The cell door of a toy's remote control is yours. IEC 62115 applies: it opens only with a tool, and the screw must stay with the door.

Datum: the screw's axis at the handset's outer face; y runs along the handset, z inward. The recess for the door is 33.3 mm wide, from y = 2.75 to 70.25, and 1.75 mm deep; AA cells lie right behind it. The shell's wall beyond the far end is 1.6 mm thick, but 1.1 mm over the middle 12 mm, where a fingernail dip is sunk into its outside; there is free room behind it. Round the screw is a bore of 8.1 mm, 7.2 mm deep, with an M2.5 insert at its bottom.

The screw is chosen: M2.5, 8 mm long under a 5 mm head that is 2.1 mm high. The first 4.8 mm are a 1.8 mm neck, the rest is thread. Nothing should stand out of the handset's back. Volume: 100,000 a year.

One screw is enough if the far end hooks in. A tab 10 mm wide reaches 2 mm past the door's edge, behind the shell's wall, with 0.25 mm of play, so the door tips in and closes. It is moulded in ABS.

The plate is 32.8 by 67 mm, which leaves 0.25 mm all round, and 1.7 mm thick, as the cells leave no more.

The screw goes through a round ear that stands 7.2 mm deep and lands on the insert. From outside, a 5.3 mm well sinks the head below the surface. Under the head is a lip, 1.4 mm thick, with a 2.1 mm hole: the neck runs free in it and the thread can't fall back through. Behind the lip the bore widens to 2.9 mm for 3.4 mm, so the 3.2 mm of thread can back right out of the insert and still stay in the door. A shallow dish marks the outside near the tab.

At the screw's end the plate runs on round the ear as a tongue 20 mm wide, to 0.25 mm past the screw's axis. Without it, ear and plate would meet in a neck only 4.3 mm wide and 1.7 mm thick, which in ABS yields at about 83 N mm (4.3 x 1.7² / 6 x 40 MPa), and the two cells, 46 g together, reach that when they push outward with 10 N (10 x 68 / 8 = 85 N mm), some 20 times their weight, which a fall easily exceeds. With the tongue, the ear's full 7.3 mm takes the bending instead of 4.3 mm, which makes the joint at least 1.7 times as strong (7.3 / 4.3), good for some 17 N. A fall can exceed that too, so a drop test must still show that the door holds; if it doesn't, the tongue must be thicker, as no cells lie behind it.

The shell's designer is asked to carry the recess on for the tongue, as the door can't close without it: 20.5 mm wide, from y = 2.75 to -0.5, 1.75 mm deep, with 1.6 mm of wall behind it.

The model, in CadQuery:

```python
"""Handset door. The screw stands at y = 22 here and the tab lies toward -y, so y is 22 less the brief's y; z = 0 is the outer face and z runs inward, as in the brief."""

import math
import cadquery as cq

THIN = 1.6
DRAFT = 0.6
WELL_D = 5
LID_SCREW = 2.5
LID_NECK_L = 4.8
LID_LIP_D, LID_LIP = 2.1, 1.4  # the lip that keeps it in its lid
COVER_EAR_D = 7.6
DOOR, DOOR_T, DOOR_SCREW_Y, DOOR_EAR_Z = (16.4, -48, 19), 1.7, 22, 7.2
DOOR_TAB_L, DOOR_TAB_Z = 2, (THIN + 0.25, THIN + 1, THIN + 1.5)  # the tab that hooks behind the shell: its underside, tip and top
DOOR_TONGUE = (10, 0.25)  # the plate runs on round the screw's ear: half width, how far past the screw's axis


def tan(angle):
    return math.tan(math.radians(angle))


def post(at, root, tip, d, draft=DRAFT):
    """A round post or core pin, d across at its tip and wider toward its root."""
    length = abs(tip - root)
    cone = cq.Solid.makeCone(d / 2 + length * tan(draft), d / 2, length, cq.Vector(*at, root), cq.Vector(0, 0, tip - root))
    return cq.Workplane(obj=cone)


def pad(x0, x1, y0, y1, height, draft, r):
    """A rectangle drawn up from z = 0, narrowing by its draft, with corners of radius r."""
    less = height * tan(draft)
    bottom = cq.Sketch().rect(x1 - x0, y1 - y0).vertices().fillet(r)
    top = cq.Sketch().rect(x1 - x0 - 2 * less, y1 - y0 - 2 * less).vertices().fillet(r - less)
    return (
        cq.Workplane("XY", origin=((x0 + x1) / 2, (y0 + y1) / 2, 0))
        .placeSketch(bottom, top.moved(cq.Location(cq.Vector(0, 0, height))))
        .loft(ruled=True)
    )


ear, (half, y0, y1) = (0, DOOR_SCREW_Y), DOOR
door = pad(-half, half, y0, y1, DOOR_T, 1, 1.5)
door = door.union(post(ear, 0, DOOR_EAR_Z, COVER_EAR_D - 0.8, 2.5))
door = door.union(pad(-DOOR_TONGUE[0], DOOR_TONGUE[0], y1 - 4, DOOR_SCREW_Y + DOOR_TONGUE[1], DOOR_T, 1, 1.5))  # it ties the ear to the plate over the ear's full width

tip, (under_tab, crest, over_tab) = y0 - DOOR_TAB_L, DOOR_TAB_Z
tab = (
    cq.Workplane("YZ")
    .polyline([(tip, crest), (tip + 0.1, under_tab), (y0 - 0.05, under_tab), (y0 - 0.05, 0.8), (y0 + 1.8, 0.8), (y0 + 1.7, over_tab), (tip + 0.1, over_tab)])
    .close()
    .extrude(5, both=True)
)
door = door.union(tab)

# Through the ear: the head's well, the lip round the screw's neck, and room for its thread to back out of the insert
head = DOOR_EAR_Z - LID_NECK_L
door = door.cut(post(ear, head - 9, head, WELL_D + 0.3))
door = door.cut(cq.Workplane("XY", origin=(*ear, head - 1)).circle(LID_LIP_D / 2).extrude(LID_NECK_L + 2))
door = door.cut(post(ear, DOOR_EAR_Z + 1, head + LID_LIP, LID_SCREW + 0.4))
door = door.cut(post((0, y0 + 8), -0.1, 0.4, 8, 60))

result = door
```
